On top of a vertical screw slide, a 0.7 kg servo motor must stand in line with the ball screw and drive it through a coupling. Heights count from the slide's end face. The screw's 8 mm end stands 29 up. A 16 mm lock nut turns with it and stands 5.5 up. Round it, a 26 mm bearing seat is open for its last 2.5 mm: a shim of about 0.5, picked to leave no end play, lies on the bearings' outer rings, and whatever fills the other 2 must hold them down against up to 900 N. Four M4 threads, 11 deep, lie on a 46 mm circle. The motor has a 40 mm square flange, 5 thick, with holes on the same circle, a 30 mm pilot and an 8 mm shaft 25 long. The coupling is 19 across and 26 long, with hubs 9 long and a flexing disc behind each. A clamp screw lies 4.5 from each end and 6.3 off the axis, on opposite sides, in a 3 mm hole that a key must reach. Five mounts a year, in damp air.

Length follows from the shafts: 29 for the screw, 25 for the motor and 2 between them make 56 mm. Each shaft then enters the coupling by 12 mm: the hub grips 9, and the last 3 run on through the flexing disc into the middle piece. The coupling ordered must have its discs and middle piece bored 9 mm or more, as a bore of 8 there would rub on the shafts and keep it from flexing.

The body is a 40 mm square block, flush with the motor. Below, a 25.95 mm spigot, 2 mm long, centres it in the bearing seat and presses on the bearings through the shim. Above, a 30 mm bore takes the motor's pilot and leaves 5.5 mm round the coupling. An 8 mm floor joins the two; its 20 mm hole clears the lock nut by 2 mm all round.

Four holes run the full length, so the same M4 × 70 screws clamp motor, mount and slide together: 5 + 56 leaves 9 mm in the threads. At 900 N each takes 225 N. They are drilled from both ends because of their length.

A slot of 30 × 14 in one side, centred 30 mm up, spans the heights of both clamp screws. Square to the slot, a screw's hole runs out to 6.3 + 1.5 = 7.8 mm from the middle and the slot only to 7, so the coupling is first turned by about 20°, one way for each screw, which brings the key to the slot's middle. The mount is milled from 6061 and anodised.

CAD program (build123d, mm):

```python
"""Lift motor mount."""

import math
from build123d import *

SMALL_SERVO = dict(side=40, flange=5, pilot=30, circle=46, shaft=8, out=25)
PAIR_OD = 26
SPIGOT = 2
MOTOR_PLATE_T = 8
MOUNT_L, MOUNT_BORE, MOUNT_WINDOW, MOUNT_WINDOW_Z = 56, 20, (30, 14), 30
CLEAR = {3: 3.4, 4: 4.5, 5: 5.5, 6: 6.6, 8: 9, 12: 13.5}
LEAD_IN = 0.5
X, Y, Z = Vector(1, 0, 0), Vector(0, 1, 0), Vector(0, 0, 1)
LOW, HIGH = (Align.CENTER, Align.CENTER, Align.MIN), (Align.CENTER, Align.CENTER, Align.MAX)
CUT = Mode.SUBTRACT


def facing(normal, points):
    """Places on a face, with their z pointing out of it."""
    return [Location(Plane(point, x_dir=X if abs(normal.X) < 0.5 else Y, z_dir=normal)) for point in points]


def ring_of(circle, count, start=45):
    return [(circle / 2 * math.cos(a), circle / 2 * math.sin(a)) for a in (math.radians(start + k * 360 / count) for k in range(count))]


def block(x0, x1, y0, y1, z0, z1, mode=Mode.ADD):
    with Locations((x0, y0, z0)):
        Box(x1 - x0, y1 - y0, z1 - z0, align=Align.MIN, mode=mode)


def disc(d, z0, z1, mode=Mode.ADD):
    with Locations((0, 0, z0)):
        Cylinder(d / 2, z1 - z0, align=LOW, mode=mode)


def drill(normal, points, d, depth):
    with Locations(*facing(normal, points)):
        Cylinder(d / 2, depth, align=HIGH, mode=CUT)


def seat(normal, points, d, depth):
    """Bores with a lead-in chamfer."""
    drill(normal, points, d, depth)
    with Locations(*facing(normal, points)):
        Cone(d / 2, d / 2 + LEAD_IN, LEAD_IN, align=HIGH, mode=CUT)


MOTOR_HOLES = ring_of(SMALL_SERVO["circle"], 4)


def bearing_spigot():
    """Centres a motor mount in the drive end, and locks the outer rings of the bearing pair."""
    disc(PAIR_OD - 0.05, -SPIGOT, 0)
    disc(MOUNT_BORE, -SPIGOT, MOTOR_PLATE_T, CUT)


side = SMALL_SERVO["side"]
with BuildPart() as mount:
    block(-side / 2, side / 2, -side / 2, side / 2, 0, MOUNT_L)
    bearing_spigot()
    seat(Z, [(0, 0, MOUNT_L)], SMALL_SERVO["pilot"], MOUNT_L - MOTOR_PLATE_T)
    drill(Z, [(x, y, MOUNT_L) for x, y in MOTOR_HOLES], CLEAR[4], MOUNT_L)
    with BuildSketch(Plane((0, side / 2, MOUNT_WINDOW_Z), x_dir=Z, z_dir=Y)):  # the coupling is clamped through this window
        SlotOverall(*MOUNT_WINDOW)
    extrude(amount=-side / 2, mode=CUT)

result = mount.part
```
